A thumb wheel has to lock the arm of a phone gimbal at the heading that the user chooses, by jamming up against it. It runs on a 1/4-20 UNC stud that stands 10.7 mm out of a flat dome top 24.4 across. The arm's foot, 23.4 across, needs at least 4.5 mm of that thread above the wheel. A brass insert with the thread, 8.4 mm outside and 6 long, is supplied for the wheel's centre. Bare fingers tighten it with about 0.5 N m, and a tilted phone passes 16 mm from the axis. Indoor use; 100,000 a year.

The stud leaves 10.7 − 4.5 = 6.2 mm, so the wheel is 6 thick, the same as its insert. But that holds only with the arm screwed right down. To reach a heading the arm backs off by up to one turn, 1.27 mm, and the wheel follows it up. That leaves the arm as little as 10.7 − 6 − 1.27 = 3.4 mm of thread, 1.1 short. The wheel can't be thinner than its insert, so I'm asking the stud's designer for 1.2 mm more. The stud then stands 11.9 out and leaves at least 11.9 − 6 − 1.27 = 4.6. With the arm screwed right down its end reaches 11.9 − 6 = 5.9 into the foot, where the hole is 5 deep, so I'm asking the arm's designer to take that hole right through, at least 6.6 wide. The wheel is the same for either stud. At its fullest the wheel is 27.8 across. That stands 2.2 mm out beyond the arm's foot, where fingers can reach it, and stays 2 mm inside the phone's path. Half a newton metre then takes 500/27.8 = 18 N from each of two fingers.

I mould it in ABS with the insert's hole straight through. The rim bulges from 25.6 at its faces to 27.8 at mid-height, and 60 V-grooves give the grip. They run parallel to the axis and the mould parts at the bulge, so no slide is needed.

Solid, the wheel would sink as it cools. A ring-shaped hollow from below, 13 to 21.8 across and 4 deep, leaves 2.3 mm round the insert, 2 to 3 at the rim and 2 on top. The closed top is what presses on the arm.

The part in CadQuery (millimetres):

```python
"""Lock wheel."""

import cadquery as cq

INSERT_D = 8.4  # heat-set insert, 1/4-20 UNC
WHEEL_T = 6
WHEEL_R = 12.8
WHEEL_BULGE = 13.9
WHEEL_RIBS = 60
CHAMFER = 0.4

wheel = (
    cq.Workplane("XZ")
    .moveTo(INSERT_D / 2, 0)
    .lineTo(WHEEL_R - CHAMFER, 0)
    .lineTo(WHEEL_R, CHAMFER)
    .lineTo(WHEEL_R, 1)
    .threePointArc((WHEEL_BULGE, WHEEL_T / 2), (WHEEL_R, WHEEL_T - 1))
    .lineTo(WHEEL_R, WHEEL_T - CHAMFER)
    .lineTo(WHEEL_R - CHAMFER, WHEEL_T)
    .lineTo(INSERT_D / 2, WHEEL_T)
    .close()
    .revolve(360, (0, 0), (0, 1))
)

# Cored from below
core = (
    cq.Workplane("XZ")
    .polyline([(6.5, 0), (10.9, 0), (10.8, WHEEL_T - 2), (6.6, WHEEL_T - 2)])
    .close()
    .revolve(360, (0, 0), (0, 1))
    .edges(">Z")
    .fillet(0.6)
)

groove = (
    cq.Workplane("XY")
    .polyline([(WHEEL_R + 0.45, 0), (WHEEL_BULGE + 0.1, -0.45), (WHEEL_BULGE + 0.1, 0.45)])
    .close()
    .extrude(WHEEL_T)
    .val()
)
grooves = (
    cq.Workplane("XY")
    .polarArray(0, 0, 360, WHEEL_RIBS)
    .eachpoint(lambda loc: groove.moved(loc))
)

result = wheel.cut(core).cut(grooves)
```
